- Spacer that forms the middle of a small robotic arm's forearm, between two sheet-metal servo seats.
- The seats' facing webs are 23 mm apart. Each is 2 mm thick with an 11.8 mm centre hole.
- Each web is held by four countersunk M2 × 6 screws on a 17.5 mm circle at 45, 135, 225 and 315°, driven from the seat's side.
- Two flat servo leads run along the axis. Their plugs measure 7.8 × 5 mm and are fitted before threading.
- Bending load: 1.2 N·m at the elbow end.
- Visible part, dry indoor use.
- Yearly need: 1,500.

Everything here is round about one axis, so it is turned from 6061 bar and tapped at both ends in a jig.

The bore is 9.5 mm, because a plug is about 9 mm across its corners. Round it each end has a pilot of 11.5 mm, 1.5 mm long, which finds the web's hole during assembly. The screws' cones then do the fine centring. The leads bend over the bore's two mouths on their way to the servos, and could chafe on square corners. Both mouths therefore have a 0.3 mm chamfer; that leaves 0.4 mm of flat on the pilot's end.

The body is 21.5 mm across with 23.5 mm flanges, 2.5 mm thick, to spread the clamping on the webs. Bending is no worry: 1,200 N·mm over a section modulus of about 940 mm³ gives 1.3 MPa. The diameter comes from the screw circle, which leaves 1 mm of wall outside the M2 threads. They are tapped 6 mm deep, for 4 mm of screw.

The part in CadQuery (millimetres):

```python
"""Forearm tube."""

import cadquery as cq

FOREARM = 93
SEAT_REACH = 35
TUBE_BORE = 9.5
TUBE_PCD = 17.5
TUBE_TAP = 6
FORE_TUBE_D, FORE_FLANGE_D, FORE_FLANGE_L = 21.5, 23.5, 2.5
PILOT_D = 11.5
PILOT_L = 1.5
FORE_TUBE_L = FOREARM - 2 * SEAT_REACH


def rods(d, z0, z1):
    """Round holes on the tube's pitch circle, from z0 to z1."""
    return (
        cq.Workplane("XY", origin=(0, 0, z0))
        .polarArray(TUBE_PCD / 2, 45, 360, 4)
        .circle(d / 2)
        .extrude(z1 - z0)
    )


def turned(profile):
    """A profile of (radius, z) turned about z."""
    return cq.Workplane("XZ").polyline(profile).close().revolve(360, (0, 0), (0, 1))


length = FORE_TUBE_L
d = FORE_TUBE_D
flange_d = FORE_FLANGE_D
flange_l = FORE_FLANGE_L

bore, pilot = TUBE_BORE / 2, PILOT_D / 2
end = [(bore, 0.3 - PILOT_L), (bore + 0.3, -PILOT_L),  # the leads bend over this chamfer
       (pilot - 0.3, -PILOT_L), (pilot, 0.3 - PILOT_L), (pilot, 0), (flange_d / 2 - 0.3, 0), (flange_d / 2, 0.3),
       (flange_d / 2, flange_l), (d / 2, flange_l)]
part = turned(end + [(r, length - z) for r, z in end[::-1]])
for z, way in ((0, 1), (length, -1)):
    part = part.cut(rods(2, z, z + way * TUBE_TAP))
    part = part.cut(rods(1.6, z + way * TUBE_TAP, z + way * (TUBE_TAP + 1.5)))

result = part
```
